Cover the outer half of a launcher's spinning foam wheel, so that a hand brushing past is safe and the user still sees whether it turns.

Datum: the mount's centre, in the wheel's middle plane; plus is toward the motor. Zero degrees points along the barrel, 90 away from it.
- The wheel is 90 across and 18 wide. Its axis lies 3 from the centre and shifts when the gap is set.
- On the minus side, a disc 50 across reaches −10.5; a nut and stud reach −18, within 5 of the wheel's axis.
- A plate at +17.5 takes the cover. Three 2.2 tapping screws come through it, 52.6 from the centre, at 10, 83 and 156 degrees, and reach 8 in.
- The barrel's side, beyond a line through the centre at −7 degrees, stays open.
- It meets knocks of 50 N.
- 6,000 a year.

Seeing the wheel calls for a clear plastic, and knocks call for a tough one, so the guard is polycarbonate from a polished mould.

It is half a drum, 110 across and 32 deep, with 2 mm walls. The wheel can reach 45 + 3 = 48 from the centre; the wall's inside is at 52.4 or more, so at least 4 mm remain at every gap setting. The flat face lies at −14.5, which leaves 2 mm to the disc.

Making the whole drum deep enough for the nut would waste material. Instead a low dome, 29 across and 10 high, covers it. The dome stands on a full round patch, so it stays closed where the drum is cut off along the −7 degree line.

Three bosses inside the rim take the screws. Each reaches inward to about 50, still 2 clear of the wheel.

The part in build123d (millimetres):

```python
"""Guard."""

import functools
import math
from build123d import *

SMALL_PILOT = 1.8
WALL = 2
ARM_Y = (13.5, 17.5)
GUARD_R = 55
GUARD_FACE = -14.5
GUARD_TURN = -7
GUARD_SCREW_R = 52.6
GUARD_SCREW_ANGLES = (10, 83, 156)
DOME_R, DOME_H = 14.5, 10
Z = Vector(0, 0, 1)
CUT = Mode.SUBTRACT


def tan(angle):
    return math.tan(math.radians(angle))


def polar(r, angle, centre=(0, 0)):
    return centre[0] + r * math.cos(math.radians(angle)), centre[1] + r * math.sin(math.radians(angle))


def peg(d, at, way, length, draft=0):
    """A round boss or core pin, d across where it starts; it narrows by its draft."""
    plane = Plane(origin=at, z_dir=way)
    return Solid.make_cone(d / 2, d / 2 - length * tan(draft), length, plane) if draft else Solid.make_cylinder(d / 2, length, plane)


def outline(*corners):
    """A flat outline through (u, v) or (u, v, corner radius)."""
    if sum(a[0] * b[1] - b[0] * a[1] for a, b in zip(corners, corners[1:] + corners[:1])) < 0:
        corners = corners[::-1]
    face = Face(Wire.make_polygon([c[:2] for c in corners]))
    for c in corners:
        if len(c) > 2:
            face = face.fillet_2d(c[2], [min(face.vertices(), key=lambda v: math.dist((v.X, v.Y), c[:2]))])
    return face


def drawn(face, plane, depth, draft=0):
    """An outline drawn out from a plane, to either side of it, narrowing by its draft."""
    face = face.faces()[0]
    face = plane * (face if face.normal_at().Z * depth > 0 else -face)
    way = plane.z_dir * depth
    return Solid.extrude_taper(face, way, draft) if draft else Solid.extrude(face, way)


def turned(*corners, angle=360):
    """An outline of (r, z) turned about z."""
    return Solid.revolve(Plane.XZ * outline(*corners), angle, Axis.Z)


def guard_body(inset=0):
    face, top = GUARD_FACE + inset, ARM_Y[1]
    return turned((0, face), (GUARD_R - inset - 0.6, face, 2.6 - inset), (GUARD_R - inset, top), (0, top))


def guard_dome(inset=0):
    r, h = DOME_R - inset, DOME_H
    with BuildPart() as dome:
        with BuildSketch(Plane.XZ):
            with BuildLine():
                RadiusArc((r, 0), (0, -h), (r * r + h * h) / (2 * h))
                Polyline((0, -h), (0, 0), (r, 0))
            make_face()
        revolve(axis=Axis.Z)
    return Pos(0, 0, GUARD_FACE + inset) * dome.part


def guard_opening():
    """The half toward the barrel is open."""
    return Rot(0, 0, GUARD_TURN) * drawn(outline((-120, GUARD_FACE), (-120, ARM_Y[1]), (0.4, ARM_Y[1]), (0, GUARD_FACE)), Plane.YZ.offset(-120), 240)


@functools.cache
def make_guard():
    top = ARM_Y[1]
    with BuildPart() as guard:
        add(guard_body())
        add(guard_body(WALL), mode=CUT)
        add(guard_opening(), mode=CUT)
        add([peg(2 * DOME_R + 2, (0, 0, GUARD_FACE), Z, WALL), guard_dome()])
        add(guard_dome(WALL), mode=CUT)
        for a in GUARD_SCREW_ANGLES:
            boss = drawn(outline((GUARD_SCREW_R - 2.3, -2.2, 2), (GUARD_R + 1, -2.2), (GUARD_R + 1, 2.2), (GUARD_SCREW_R - 2.3, 2.2, 2)), Plane.XY.offset(top), GUARD_FACE - top, -0.5)
            add((Rot(0, 0, a) * boss) & guard_body(0.5))
            add(peg(SMALL_PILOT + 0.05, (*polar(GUARD_SCREW_R, a), top), -Z, 15, 0.5), mode=CUT)
    return guard.part


result = make_guard()
```
